Above a drone's dome a platform carries survey instruments and the foot of an antenna mast; 30 are needed a year. The datum is the aircraft's centre, x to the right and y to the tail. Four mast posts stand on the platform at x ±62, y ±128, each with an M4 screw from below. An inertial instrument stands on four M3 stilts at x −121 and −97, y −122 and −20. A receiver has M3 spacers at x ±51.5, y −95 and −21, and a modem M3 screws at x 100, y 20 and −50. A hydrogen vent with a cowl 58 mm across, centred at x 0, y 50, rises through the platform's level and must blow freely. A coolant filler 18 mm across, at x 160, y −58 and so 170 mm from the centre, must stay reachable from above. The boxes weigh 0.35 kg and see nearly 11 g in a hard landing. It works in rain.

The posts stand 142 mm from the centre, so a disc of 150 mm radius just takes them and ends 11 mm short of the coolant filler. Two of the instrument's stilts lie further out, up to 172 mm, and one corner is squared off to reach them.

The vent sets the largest opening: a circle of 63 mm radius round x 0, y 54. It leaves at least 30 mm all round the cowl, so hydrogen rises past the platform and doesn't gather under it.

The boxes load it with under 40 N in a landing, spread over ten screws. 2 mm of phenolic laminate carries that and doesn't rust. More material is taken out where no screw needs it, by seven round holes and an 80 x 70 mm window under the receiver. All of it is a flat outline with 3.4 and 4.5 mm screw holes, so a router cuts it from sheet in one setting.

The part in build123d (millimetres):

```python
"""Deck."""

import math
from build123d import *

CLEAR = {2: 2.4, 2.5: 2.9, 3: 3.4, 4: 4.5, 5: 5.5}
PLATE = 2
DECK_R = 150
DECK_CORNER = (-138, -143)
DECK_WINDOW = 90
DECK_HOLES = [(104, 62, 20), (-104, 62, 20), (-104, 15, 24), (-100, -71, 28), (100, -15, 25), (94, -84, 16), (0, -122, 16)]
POST_XY = (62, 128)
STILT_X = (-121, -97)
STILT_Y = (-122, -20)
MAST_BOARD_XY = (0, -58)
MAST_BOARD_HOLE = (51.5, 37)
MODEM_XY = (100, -15)
MODEM_SCREW = 35


def polar(r, angle):
    return r * math.cos(math.radians(angle)), r * math.sin(math.radians(angle))


def corners(x, y, centre=(0, 0)):
    return [(centre[0] + i * x, centre[1] + j * y) for i, j in ((1, 1), (-1, 1), (-1, -1), (1, -1))]


def inside_corners(sketch):
    """The hollow corners of a flat outline, where a cutter leaves its radius.

    Very shallow ones are passed over: here the one at x -45, y -143, which turns by 18 degrees, is drawn sharp.
    A router's own radius alters it by only hundredths of a millimetre.
    """
    face, found = sketch.face(), []
    for corner in face.outer_wire().vertices():
        if sum(face.is_inside(Vector(corner) + Vector(*polar(0.2, angle))) for angle in range(7, 360, 15)) > 13:
            found.append(corner)
    return found


STILTS = [(x, y) for x in STILT_X for y in STILT_Y]
MAST_BOARD_SPACERS = corners(*MAST_BOARD_HOLE, MAST_BOARD_XY)
MODEM_HOLES = [(MODEM_XY[0], MODEM_XY[1] + side * MODEM_SCREW) for side in (1, -1)]

with BuildPart() as deck:
    with BuildSketch() as flat:
        Circle(DECK_R)
        with Locations(DECK_CORNER):
            RectangleRounded(-DECK_CORNER[0], -DECK_CORNER[1], 3, align=Align.MIN)
        fillet(inside_corners(flat), 5)
        with Locations((0, DECK_WINDOW * 0.6)):  # hydrogen from the crown vent escapes here
            Circle(DECK_WINDOW * 0.7, mode=Mode.SUBTRACT)
        for x, y, r in DECK_HOLES:
            with Locations((x, y)):
                Circle(r, mode=Mode.SUBTRACT)
        with Locations((0, MAST_BOARD_XY[1] - 5)):
            RectangleRounded(DECK_WINDOW - 10, DECK_WINDOW - 20, 10, mode=Mode.SUBTRACT)
        for d, points in ((CLEAR[4], corners(*POST_XY)), (CLEAR[3], STILTS + MAST_BOARD_SPACERS + MODEM_HOLES)):
            with Locations(*points):
                Circle(d / 2, mode=Mode.SUBTRACT)
    extrude(amount=PLATE)

result = deck.part
```
